Two moving surfaces steer a drone's V-shaped tail. One design should fit both sides.

Datum: the lower end of the opening, on the hinge axis.

- The opening is 576 mm long, with a bearing at each end.
- The surface turns 25 degrees each way about a 5 mm aluminium rod, which is both its hinge and its drive. The servo turns the rod from the lower end, with 2.2 N m at stall.
- A hinge plate, 3 mm thick, holds the rod at 288 mm. Its eye has a radius of 5.4 mm.
- The fixed tail ahead is aluminium too, and has a round hollow of 6.1 mm radius about the axis.
- At least 0.022 m² of surface is needed behind the axis.
- Sun warms the whole tail by 30 K; the surface must not jam.
- 120 a year.

Nothing in the request changes along the span, so I use one hollow polycarbonate extrusion, cut to 574 mm. It has a 5.5 mm nose radius, which turns inside the hollow with 0.6 mm of room, and 44 mm of chord behind the axis: 0.574 × 0.044 = 0.025 m². The outer walls are 1 mm, and the nose is solid round a 5.1 mm bore for the rod.

Heat decides how it is fixed. Polycarbonate grows more than the rod, so both 2 mm cross pins stand near the driven end, 25 and 50 mm from it. The other 524 mm slides: 45 × 10⁻⁶ × 30 × 524 = 0.7 mm, and the gap is 1 mm. At stall the pins press on the plastic with about 30 MPa, half its yield.

A notch 4.2 mm wide at mid-length straddles the hinge plate, with 0.6 mm at each side. It lies 237 mm from the nearer pin, so heat moves it there by 45 × 10⁻⁶ × 30 × 237 = 0.3 mm.

CAD program (CadQuery, mm):

```python
"""Ruddervator. Its origin lies on the hinge axis at mid-length, 288 mm up from the brief's datum; x points forward, z up the hinge."""

import math
import cadquery as cq

BITE = {2.2: 1.7, 2.9: 2.3}  # pilot holes of tapping screws
PORT_AT = 16
TAIL_PIN = (2, 10)
CROSS_PIN_AT = 25
RUDDER_CHORD = 44
RUDDER_R = 5.5
TAIL_ROD_D = 5
RUDDER_WALL = 1
PANEL_T = (56, 632)
RUDDER_EYE = 5.4
RUDDER_NOTCH = 4.2


def between(a, b, share):
    return a + (b - a) * share


def wedge(r, chord):
    """The section of a control surface about its hinge: a round nose, and two flats to the trailing edge."""
    turn = math.asin((r - 0.5) / chord)
    u, v = -r * math.sin(turn), r * math.cos(turn)
    return (
        cq.Workplane("XY")
        .moveTo(u, v)
        .threePointArc((r, 0), (u, -v))
        .lineTo(-chord, -0.5)
        .lineTo(-chord, 0.5)
        .close()
    )


def surface_section(r, chord, rod_d, wall):
    """The hollow section: a bore for the rod, and two cells with a web between them. The small bore in the web takes no screw in this part."""
    half = lambda u: between(r, 0.5, u / chord) - wall
    section = (
        wedge(r, chord)
        .moveTo(0, 0)
        .circle(rod_d / 2 + 0.05)
        .moveTo(-PORT_AT, 0)
        .circle(BITE[2.2] / 2)
    )
    for a, b in ((rod_d / 2 + 1.3, PORT_AT - 2.1), (PORT_AT + 2.1, chord * (r - 2) / (r - 0.5))):
        section = section.polyline([(-a, half(a)), (-b, half(b)), (-b, -half(b)), (-a, -half(a))]).close()
    return section


RUDDER_T = (PANEL_T[0] + 1, PANEL_T[1] - 1)
TAIL_PINS_T = [RUDDER_T[0] + k * CROSS_PIN_AT for k in (1, 2)]

body = surface_section(RUDDER_R, RUDDER_CHORD, TAIL_ROD_D, RUDDER_WALL).extrude(
    (RUDDER_T[1] - RUDDER_T[0]) / 2, both=True
)
notch = (
    cq.Workplane("XY")
    .box(RUDDER_EYE + 11, 20, RUDDER_NOTCH, centered=(False, True, True))
    .translate((-RUDDER_EYE - 1, 0, 0))
)
pins = (
    cq.Workplane("XZ")
    .pushPoints([(0, t - sum(RUDDER_T) / 2) for t in TAIL_PINS_T])
    .circle(TAIL_PIN[0] / 2)
    .extrude(2 * RUDDER_R, both=True)
)

result = body.cut(notch).cut(pins)
```
